The bed of our die casting machine needs a stiff bar along the top outer edge of each side web, under the flange that carries the ways. The flange stands 30 mm past the web. End walls leave 3,195 mm for the bar.

Measured from its rear end and top edge:
- Upright ribs, 40 mm wide, meet its underside at 300, 850, 1,310, 1,605 and 1,790 mm.
- A scrap window cuts the web from 2,300 to 2,960 mm, 120 mm down. A sliding platen passes over it and puts about 15 kN on each side.
- A guard's guide, 140 mm wide, is welded to the outer face at 1,513 mm, from 65 to 90 mm down.
- On the operator's side a junction box hangs on two M8 screws at 235 and 835 mm, 50 mm down.

Expect heat and die spray. We build 60 machines a year, so 120 bars; one part should suit both sides.

The bar has to back the flange, bridge the scrap window and offer a face for the guide and the junction box. A plain rectangle does all of that, so it is sawn from 30 x 100 mm flat bar in S235, which welds easily to the web and the ribs.

The 30 mm thickness fills the step between web and flange edge. The 100 mm height reaches past the guide's lower edge at 90 mm and stays 20 mm clear of the window.

Over the window I let the bar carry the platen alone: 15,000 N x 660 mm / 4 = 2.5 million N mm, on 30 x 100² / 6 = 50,000 mm³, gives 50 MPa. The web and flange only lower that.

Two M8 holes are tapped right through for the junction box. Both bars get them, so one part serves either side, and on the far side they stay empty.

The part in OpenSCAD (millimetres):

```openscad
// Bed band. Its rear end lies at x = -2880 and its top edge at z = 0.

$fn = 96;

BASE_REAR = -2900;
BASE_STEP = 335;
DECK_Z = 600;
WEB_T = 20;
BAND_T = 30;
BAND_H = 100;
JUNCTION_AT = [-2345, 395];
JUNCTION_SCREWS = [for (u = [-300, 300]) [u, 155]];
SCREW_D = 8;

module band() {
    difference() {
        translate([BASE_REAR + WEB_T, -BAND_T / 2, -BAND_H])
            cube([BASE_STEP - BASE_REAR - 2 * WEB_T, BAND_T, BAND_H]);

        for (p = JUNCTION_SCREWS)
            translate([JUNCTION_AT[0] + p[0], 0, JUNCTION_AT[1] - DECK_Z + p[1]])
                rotate([90, 0, 0])
                    cylinder(d = SCREW_D, h = 2 * BAND_T, center = true);
    }
}

band();
```
